Design the lower deck of a camera quadcopter. It ties four arms together and carries the electronics. Datum: the craft's centre, x right, y forward.

- Arm roots, 13.2 mm wide and 34 degrees off the x axis, lie on top. M3 screws from below locate them at (±19.1, ±34.2) and (±9.0, ±26.7).
- M3 spacers stand at (±15, 71) and (±10.5, -89).
- Screw heads above the deck at (±10, ±36) need a 2 mm key from below.
- Boards: press nuts with 4.2 mm shanks, on a 30.5 mm square about the centre.
- Video transmitter: M2 on a 20 mm square about (0, -65.5). It needs air from below.
- Two upright camera plates, 2 mm thick, have tabs 8 mm long at (±10.5, 55).

Each motor lifts with 23 N at (±111.5, ±96.5). The craft lands on gravel, on the screw heads under this deck. We build 3,000 a year.

The deck must be stiff, light and full of accurately placed holes. I rout it from 3 mm T700 carbon-epoxy laminate, which needs no tool of its own.

The worst bending is across the middle. Two motors give 46 N x 96.5 mm = 4.4 N·m. Between the windows about 21 mm of width remains, so the stress is near 140 MPa with no help from other parts, which the laminate stands several times over.

The outline is 178 mm long and swells to about 51 mm at four lugs that support the arm roots. Triangular windows take out weight and leave crossing ribs. A 9 x 20 mm slot lets air reach the transmitter.

The arm holes are 3.1 mm, because these screws locate the arms; the spacer and key holes are 3.2 mm. The camera plates' slots have 0.05 mm of play, and the cutter runs out sideways at their ends so that square tabs seat. Screw holes have 0.3 mm lead-ins on both faces.

CAD program (build123d, mm):

```python
"""Bottom plate."""

import math
from build123d import *

MOTOR_X, MOTOR_Y = 111.5, 96.5
ARM_ANGLE = 34
BOTTOM_T = 3
CHEEK_T = 2
M3_CLEAR, M2_CLEAR, M3_CLOSE = 3.2, 2.2, 3.1  # the arms' screws locate them in close holes
LEAD_IN = 0.3
PRESS_NUT_HOLE = 4.2
NOSE_POST, MID_POST, TAIL_POST = (15, 71), (10, 36), (10.5, -89)
ROOT_W = 13.2
ARM_SCREWS = ((-111.5, 0), (-124, -0.6))  # along and across the arm from the motor axis
LUG_END = -106.8
STACK_PITCH = 30.5  # standard flight stack: 4 x M3 on a 30.5 mm square
WAIST_X = 19.5
CAMERA_W = 19  # standard micro camera bay
CHEEK_X = CAMERA_W / 2 + CHEEK_T / 2
TAB_Y, TAB_L, TAB_PLAY, TAB_RELIEF = 55, 8, 0.05, 0.8
VTX_Y = -65.5
VTX_PITCH = 20


def rounded(corners):
    """A flat face through corners (x, y, radius)."""
    if sum(a[0] * b[1] - a[1] * b[0] for a, b in zip(corners, corners[1:] + corners[:1])) < 0:
        corners = corners[::-1]
    arcs = []
    for before, (x, y, r), after in zip(corners[-1:] + corners[:-1], corners, corners[1:] + corners[:1]):
        at = Vector(x, y)
        a, b = ((Vector(*p[:2]) - at).normalized() for p in (before, after))
        half = math.acos(a.dot(b)) / 2
        arcs.append((at + a * (r / math.tan(half)), at + (a + b).normalized() * (r / math.sin(half) - r), at + b * (r / math.tan(half)), r))
    edges = []
    for (start, middle, end, r), following in zip(arcs, arcs[1:] + arcs[:1]):
        edges += [Edge.make_three_point_arc(start, middle, end)] if r else []
        edges.append(Edge.make_line(end, following[0]))
    return Face(Wire(edges))


def both_sides(corners):
    """The right half of an outline, completed by its mirror image."""
    return corners + [(-x, y, r) for x, y, r in reversed(corners) if x]


def flipped(corners, sx=1, sy=1):
    return [(sx * x, sy * y, r) for x, y, r in corners]


def pair(x, y):
    return [(-x, y), (x, y)]


def four(x, y):
    return pair(x, y) + pair(x, -y)


def from_arm(u, v=0):
    """A place on the front right arm (u outward from the motor, v across) in the frame's plan."""
    c, s = math.cos(math.radians(ARM_ANGLE)), math.sin(math.radians(ARM_ANGLE))
    return MOTOR_X + u * c - v * s, MOTOR_Y + u * s + v * c


ARM_SCREW_PLACES = [(x, end * y) for end in (1, -1) for screw in ARM_SCREWS for x, y in pair(*from_arm(*screw))]
STACK_PLACES = four(STACK_PITCH / 2, STACK_PITCH / 2)
LONG_POST_PLACES = pair(*NOSE_POST) + pair(*TAIL_POST)
SHORT_POST_PLACES = four(*MID_POST)
VTX_PLACES = [(x, VTX_Y + y) for x, y in four(VTX_PITCH / 2, VTX_PITCH / 2)]
LUG = [(*from_arm(LUG_END, ROOT_W / 2), 3.5), (*from_arm(LUG_END, -ROOT_W / 2), 3.5), (WAIST_X, 25, 6)]
LUGS = LUG + flipped(LUG[::-1], sy=-1)
CENTRE_WINDOW = [(0, 3, 1.5), (6.5, 13.5, 1.5), (-6.5, 13.5, 1.5)]
SIDE_WINDOW = [(3.5, 0, 1.5), (13.5, -7, 1.5), (13.5, 7, 1.5)]
CENTRE_WINDOWS = [CENTRE_WINDOW, flipped(CENTRE_WINDOW, sy=-1), SIDE_WINDOW, flipped(SIDE_WINDOW, sx=-1)]


def tab_slots():
    with BuildSketch(mode=Mode.PRIVATE) as slots:
        with Locations(*pair(CHEEK_X, TAB_Y)):
            Rectangle(CHEEK_T + TAB_PLAY, TAB_L + TAB_PLAY)
            with GridLocations(1, TAB_L + TAB_PLAY - 2 * TAB_RELIEF, 1, 2):
                SlotCenterToCenter(CHEEK_T + TAB_PLAY, 2 * TAB_RELIEF)  # the cutter runs out sideways, so that the tab's square ends bear
    return slots.sketch


def screw_mouths(plate):
    """The rims of a plate's screw holes, on both faces."""
    return plate.edges().filter_by(GeomType.CIRCLE).filter_by(lambda edge: edge.is_closed and round(2 * edge.radius, 2) in (M2_CLEAR, M3_CLOSE, M3_CLEAR))


nose = [(0, 80, 12), (11.5, 85, 3), (20.5, 71, 6), (15, 61, 8), (15, 43, 1.5)]
tail = [(18.3, -50.5, 3), (12.8, -54.5, 3), (12.8, -70, 3), (18.3, -74, 2), (18.3, -81, 2), (15, -84, 3), (15, -93.5, 4)]
nose_window = [(-6, 44, 1.5), (6, 44, 1.5), (6, 56, 1.5), (-6, 56, 1.5)]
with BuildPart() as plate:
    with BuildSketch():
        add(rounded(both_sides(nose + LUGS + tail)))
        add([rounded(window) for window in CENTRE_WINDOWS + [nose_window]], mode=Mode.SUBTRACT)
        add(tab_slots(), mode=Mode.SUBTRACT)
        with Locations((0, VTX_Y)):
            SlotOverall(20, 9, rotation=90, mode=Mode.SUBTRACT)  # air to the transmitter
        with Locations(*ARM_SCREW_PLACES):
            Circle(M3_CLOSE / 2, mode=Mode.SUBTRACT)
        with Locations(*LONG_POST_PLACES, *SHORT_POST_PLACES):  # the last four let a key reach the short standoffs' screws
            Circle(M3_CLEAR / 2, mode=Mode.SUBTRACT)
        with Locations(*STACK_PLACES):
            Circle(PRESS_NUT_HOLE / 2, mode=Mode.SUBTRACT)
        with Locations(*VTX_PLACES):
            Circle(M2_CLEAR / 2, mode=Mode.SUBTRACT)
    extrude(amount=BOTTOM_T)
    chamfer(screw_mouths(plate), LEAD_IN)

result = plate.part
```
